An outrunner motor's turning bell needs an end cap that joins shaft, magnet ring and propeller. Heights are from the motor's mounting face, along the axis.

- Shaft: pressed seat 5.535 mm across, from 29 to 32.2 mm; its collar stops at 29.
- Steel ring: 37 mm outside, 34 inside, top edge at 27.5 mm, pressed on.
- Fourteen magnets inside the ring, each over 19 degrees, upper ends at 25.5 mm. They must be evenly spaced.
- Windings below reach 27.9 mm high, out to about 14 mm radius, and need cooling air.
- The stator core that carries them stands still inside the magnets: 31 mm across, top at 25.5 mm. The cap must turn clear of it.
- Propeller hub: 14 mm across, seated at 33 mm, and must not slip at 0.55 N m.
- Pull 30 N; up to 23,300 rpm.
- 1,600 a year.

At 23,300 rpm the ring and the shaft must share one axis, so the ring's spigot and the shaft's bore are turned in one set-up, from 7075-T6. The bore is 5.5 mm and the spigot 34.08 mm, both tight in their mates.

The spigot reaches down to 23 mm. There fourteen pockets are milled, 0.15 degrees wider than a magnet at each flank. The teeth left between them space the magnets evenly. They end at a 32 mm bore, which clears the 31 mm stator core by 0.5 mm all round.

The cap's floor at 29 mm clears the windings by 1.1 mm. Six 3 mm spokes leave large vents between them, and twelve notches cross the rim. The propeller's seat stands 0.8 mm above the hub around it, so the load goes through that face alone. Sixteen radial serrations, 0.3 mm deep, bite into the plastic hub.

The model, in FreeCAD:

```python
"""Bell cap."""

import math
import FreeCAD as App
import Part
from FreeCAD import Vector

SIDES = (1, -1)
STATOR_H = 15
STATOR_Z = 10.5
BELL_D = 37
RING_TOP = 27.5
RING_T = 1.5  # the ring carries half a pole's flux at under 1.7 T
RING_BORE = BELL_D - 2 * RING_T
POLES = 14
MAGNET_ARC = 19
MAGNET_TOP = STATOR_Z + STATOR_H
COMB_H, POCKET_PLAY, RING_GRIP = 2.5, 0.15, 0.08  # the cap's teeth between the magnets, degrees of play at each flank, the ring's press fit
CAP_BORE, CAP_FLOOR, RIM_TOP, HUB_FOOT, CAP_TOP, SEAT_D = 32, 29, 31.5, 32.2, 33, 14
SPOKES, SPOKE_W, VENT_R, VENT_CORNER, NOTCH_W, NOTCH_Z, NOTCH_ANGLE = 6, 3, (8, 15.5), 1.7, 3, 29.5, 13
PRESS_D = 5.5
SERRATIONS, SERRATION_DEPTH = 16, 0.3  # they grip the propeller's hub
EDGE = 0.3  # lead-in chamfer

ORIGIN, AXIS = Vector(0, 0, 0), Vector(0, 0, 1)


def polar(radius, angle, aside=0.0):
    """A point at a radius along a direction, and so far to the left of it."""
    c, s = math.cos(math.radians(angle)), math.sin(math.radians(angle))
    return Vector(radius * c - aside * s, radius * s + aside * c, 0)


def outline(points):
    """A face from its corner points."""
    return Part.Face(Part.makePolygon(points + points[:1]))


def section(points):
    """Half of a turned piece, from (radius, height) points."""
    return outline([Vector(r, 0, z) for r, z in points])


def vent():
    """One opening between two spokes of the bell."""
    inner, outer = VENT_R
    aside = SPOKE_W / 2 + VENT_CORNER
    corners = []
    for side, radius, centre_radius in ((1, inner, inner + VENT_CORNER), (1, outer, outer - VENT_CORNER),
                                        (-1, outer, outer - VENT_CORNER), (-1, inner, inner + VENT_CORNER)):
        angle = side * 180 / SPOKES
        along = math.sqrt(centre_radius**2 - aside**2)
        centre = polar(along, angle, -side * aside)
        on_arc = centre * (radius / centre_radius)
        on_spoke = polar(along, angle, -side * SPOKE_W / 2)
        middle = centre + (on_arc + on_spoke - centre * 2).normalize() * VENT_CORNER
        corners.append((on_arc, middle, on_spoke))
    a, b, c, d = corners
    curves = [
        Part.Arc(*a),
        Part.LineSegment(a[2], b[2]),
        Part.Arc(*b),
        Part.Arc(b[0], Vector(outer, 0, 0), c[0]),
        Part.Arc(*c),
        Part.LineSegment(c[2], d[2]),
        Part.Arc(*d),
        Part.Arc(d[0], Vector(inner, 0, 0), a[0]),
    ]
    return Part.Face(Part.Wire([curve.toShape() for curve in curves]))


rim, spigot, skirt, bore = BELL_D / 2, (RING_BORE + RING_GRIP) / 2, MAGNET_TOP - COMB_H, PRESS_D / 2
cap = section([(bore + EDGE, CAP_FLOOR), (CAP_BORE / 2, CAP_FLOOR), (CAP_BORE / 2, skirt), (spigot - EDGE, skirt), (spigot, skirt + EDGE), (spigot, RING_TOP), (rim, RING_TOP),
               (rim, RIM_TOP - EDGE), (rim - EDGE, RIM_TOP), (VENT_R[1], RIM_TOP), (SEAT_D / 2, HUB_FOOT), (SEAT_D / 2, CAP_TOP), (bore, CAP_TOP), (bore, CAP_FLOOR + EDGE)]).revolve(ORIGIN, AXIS, 360)

# a pocket for each magnet's end
pocket = outline([ORIGIN, polar(BELL_D, -POCKET_PLAY), polar(BELL_D, MAGNET_ARC + POCKET_PLAY)])
pocket = pocket.translated(Vector(0, 0, skirt)).extrude(Vector(0, 0, COMB_H))
for k in range(POLES):
    cap = cap.cut(pocket.rotated(ORIGIN, AXIS, 360 * k / POLES))

opening = vent().translated(Vector(0, 0, CAP_FLOOR)).extrude(Vector(0, 0, CAP_TOP - CAP_FLOOR))
for k in range(SPOKES):
    cap = cap.cut(opening.rotated(ORIGIN, AXIS, 360 * k / SPOKES))

notch = Part.makeBox(8, NOTCH_W, CAP_TOP - NOTCH_Z, Vector(17 - 8 / 2, -NOTCH_W / 2, NOTCH_Z))
for side in SIDES:
    for k in range(SPOKES):
        cap = cap.cut(notch.rotated(ORIGIN, AXIS, side * NOTCH_ANGLE + 360 * k / SPOKES))

reach, root = SEAT_D / 2 + 1, CAP_TOP - SERRATION_DEPTH
groove = outline([Vector(-reach, 0, root), Vector(-reach, 0.4, root + 0.4), Vector(-reach, -0.4, root + 0.4)]).extrude(Vector(2 * reach, 0, 0))
for k in range(SERRATIONS // 2):
    cap = cap.cut(groove.rotated(ORIGIN, AXIS, 360 * k / SERRATIONS))

result = cap.removeSplitter()
Part.show(result)
```
